- Purpose: clamps the inner ring of a crossed-roller bearing onto the output flange of a robot's swing joint.
- Flange: external thread M39 × 1, from 1 to 8 mm above the bearing's top face.
- Bearing: inner ring 40 mm bore and 51.5 mm outside; the outer ring starts at 52.5 mm and stands still.
- Housing round the nut: 54 mm bore, open only from above.
- A gear cup is bolted on 9 mm above the bearing's top face and turns with the flange.
- Load: 40 N·m of tilting moment from the arm, with swings that reverse all day.
- Runs in grease; 300 pieces a year.

The nut works at the bottom of a 54 mm bore, where no hook spanner can reach its rim. I therefore drive it from the top face, with four 3 mm holes, 4 mm deep, for a pin spanner. They lie on 45 mm, midway across the 6 mm wall.

The outside is 51 mm. That covers nearly all of the inner ring's face, stays off the fixed outer ring and clears the housing by 1.5 mm. A height of 7 mm leaves 2 mm below the gear cup.

Tightened to 50 N·m, the nut clamps with about 50 / (0.2 × 0.039) = 6.4 kN. On a face of 40 to 51 mm, that keeps the joint closed up to roughly 66 N·m of tilt, against the 40 N·m asked. Threadlocker holds it against the reversals.

It is turned from C45, with thread and clamping face cut in one chucking so that the face runs square. Then it is drilled in a jig and blackened.

The model, in FreeCAD:

```python
"""Bearing nut."""

import math
import FreeCAD as App
import Part
from FreeCAD import Vector

LEAD_IN = 0.5


def ring(diameter, count):
    turns = [math.radians(360 * k / count) for k in range(count)]
    return [(diameter / 2 * math.cos(t), diameter / 2 * math.sin(t)) for t in turns]


BEARING_NUT, NUT_PINS, NUT_PIN = (39, 51, 7), ring(45, 4), (3, 4)  # thread M39 x 1, outside, height; the holes for a pin spanner


def holes(places, level, diameter, depth):
    return [Part.makeCylinder(diameter / 2, depth, Vector(x, y, level - depth)) for x, y in places]


(thread, outside, height), c = BEARING_NUT, LEAD_IN
nut = Part.makeCylinder(outside / 2, height)
top_edge = [e for e in nut.Edges if e.BoundBox.ZMin > height - c]
nut = nut.makeChamfer(c, top_edge)
nut = nut.cut(Part.makeCylinder(thread / 2, height))
nut = nut.cut(holes(NUT_PINS, height, *NUT_PIN))

result = nut
Part.show(result)
```
